A crawler chain must be opened in the field now and then. At a few joints we want a pin that a crew can drive out, and can find under the dirt.

From the chain's middle outward, the pin passes a hardened bushing with a 22.5 mm bore as far as 44.5 mm, then a loose spacer, then the eye of the outer link from 50 to 68. The eye's bore is 22.2 mm. The next link holds the bushing from 27 to 44.5 mm. Both sides are alike. The other joints have pins of 22.26 mm in the same eyes.

The pin has to stay put by itself under a chain pull of 54 kN, while the bushing rocks on it in grit at every bend. It may stand out by up to 5 mm at each end. Yearly number: 480.

What makes this pin special is its fit. At 22.25 mm it is 0.05 mm larger than the eye, against 0.06 for the other joints. It still grips both links, but comes out with less force. In the bushing it has 0.25 mm of play, so the joint can bend.

The pull shears it at two places: 54,000 / (2 × 389 mm²) = 69 MPa. Bending is far harder on it, as the loose spacer carries none of the pull. Half the pull acts between the middle of the bushing's seat, at 35.75 mm, and the middle of the eye, at 59: 27,000 N × 23.25 mm / 1,081 mm³ = 580 MPa, reckoned without the help of the eyes' grip. Quenched and tempered 42CrMo4 yields at about 750 MPa in this size, so it holds, with 1.3 in hand; soft bar would not do. The rocking bushing also wears it, so I take 42CrMo4 bar, quenched and tempered, induction harden its surface and grind it centreless. The form itself is only a sawn length.

It is 140 mm long and stands out 2 mm beyond each link, where a drift can reach it. Both ends have 1 mm chamfers that lead it into the eyes.

A conical dimple in one end, 8 mm wide and 4 deep, marks it. A dimple stays visible when paint has gone, and leaves the gripping surface whole.

The model, in build123d:

```python
"""Master pin."""

from build123d import *

PIN_D = 22.26
PIN_L = 140
MASTER_PIN_D = 22.25


def outline(points, plane=Plane.XY):
    """A closed outline. A third number rounds that corner, or chamfers it if it is negative."""
    with BuildSketch(plane) as sketch:
        Polygon(*[p[:2] for p in points], align=None)
        for u, v, size in (p for p in points if len(p) == 3):
            corner = sketch.vertices().sort_by_distance((u, v, 0))[0]
            fillet(corner, size) if size > 0 else chamfer(corner, -size)
    return sketch.sketch


def half_section(points):
    """The outline of a round piece, as radius and height."""
    return outline(points, Plane.XZ)


def both_ways(points):
    """A half section and its mirror image below z = 0."""
    return [*points, *[(p[0], -p[1], *p[2:]) for p in reversed(points)]]


DOWN = (Align.CENTER, Align.CENTER, Align.MAX)


def make_track_pin(d=PIN_D):
    with BuildPart() as pin:
        revolve(half_section(both_ways([(d / 2, PIN_L / 2, -1), (0, PIN_L / 2)])), Axis.Z)
    return pin.part


with BuildPart() as pin:
    add(make_track_pin(MASTER_PIN_D))
    with Locations((0, 0, PIN_L / 2)):  # the dimple that marks it
        Cone(0, 4, 4, align=DOWN, mode=Mode.SUBTRACT)

result = pin.part
```
